Behind the ejector pin of a waterproof lifting magnet sits a compression spring, and this part holds the spring's rear end. All depths are from the magnet's working face.

The spring is 6.3 mm across and must bear at exactly 18 mm, where it pushes with up to 70 N. The pin's 3.8 mm stem strikes the same place at the end of its travel, and its 7.2 mm collar comes back as far as 7.5 mm. The steel round it has a 7.4 mm chamber ending in a flat shoulder at 8 mm, then an 8.5 mm bore, then an M10 x 1.5 thread from 12 mm to the back at 40 mm. A mounting bolt comes down that thread to 22.2 mm.

The part goes in from the back with a screwdriver, needs no setting, and must come out again for service. Some water may reach it. The yearly number is 2,000.

Nothing may need setting, so the part is a cup that tightens on the shoulder at 8 mm. Its own depth then fixes the spring: a 6.6 mm bore, 10 mm deep, puts the floor at 18 mm. Seat face, bore and thread are turned in one holding, which keeps the seat square to the thread.

Brass C360 cuts freely, doesn't rust, and doesn't seize in steel. The 8.2 mm skirt passes down the 8.5 mm bore and leaves a 0.8 mm wall round the spring. The seat's 0.3 mm lead-in helps the spring enter.

The thread is 6 mm long. Tightened to 2 N m it clamps with about 2 / (0.2 x 0.010) = 1,000 N, far above the spring's 70 N. A milled slot, 1.8 mm wide and 1.5 mm deep, takes the screwdriver and leaves 1.5 mm of floor under it. The plug ends at 21 mm, 1.2 mm short of the bolt.

CAD program (build123d, mm):

```python
"""Spring plug."""

from functools import cache
from build123d import *

GUIDE_L = 5
SEAT_Z = 8  # the shoulder that the spring plug is tightened on
THREAD_D = 10  # ISO 261 M10 x 1.5, the mounting thread: 19 is free, and a bolt may enter 10 to 18
COLLAR_T = 1
SPRING_FITTED = 12
SPRING_Z = GUIDE_L + COLLAR_T
SPRING_END = SPRING_Z + SPRING_FITTED
PLUG_L = 13
PLUG_THREAD_L = 6
PLUG_SKIRT_D = 8.2
PLUG_BORE = 6.6
PLUG_LEAD_IN = 0.3
PLUG_SLOT_W = 1.8
PLUG_SLOT_DEPTH = 1.5
PLUG_END = SEAT_Z + PLUG_L
ON_BASE = (Align.CENTER, Align.CENTER, Align.MIN)


def rim(part, d, z):
    """The round edge of diameter d at height z."""
    return [e for e in part.edges().filter_by(GeomType.CIRCLE) if abs(e.radius - d / 2) < 1e-3 and abs(e.arc_center.Z - z) < 1e-3]


@cache
def make_spring_plug():
    """A cup for the spring. Its skirt is tightened on the body's shoulder, which fixes preload and stroke."""
    thread_z, lead = PLUG_END - PLUG_THREAD_L, (THREAD_D - PLUG_SKIRT_D) / 2
    with BuildPart() as plug:
        with BuildSketch(Plane.XY.offset(thread_z)):
            Circle(THREAD_D / 2)
        extrude(amount=PLUG_THREAD_L)
        chamfer(plug.edges().filter_by(GeomType.CIRCLE), lead)
        # skirt and spring bore
        with Locations((0, 0, SEAT_Z)):
            Cylinder(PLUG_SKIRT_D / 2, thread_z - SEAT_Z, align=ON_BASE)
            Cylinder(PLUG_BORE / 2, SPRING_END - SEAT_Z, align=ON_BASE, mode=Mode.SUBTRACT)
        chamfer(rim(plug, PLUG_BORE, SEAT_Z), PLUG_LEAD_IN)
        # screwdriver slot
        with BuildSketch(Plane.XY.offset(PLUG_END)):
            Rectangle(2 * THREAD_D, PLUG_SLOT_W)
        extrude(amount=-PLUG_SLOT_DEPTH, mode=Mode.SUBTRACT)
    return plug.part


result = make_spring_plug()
```
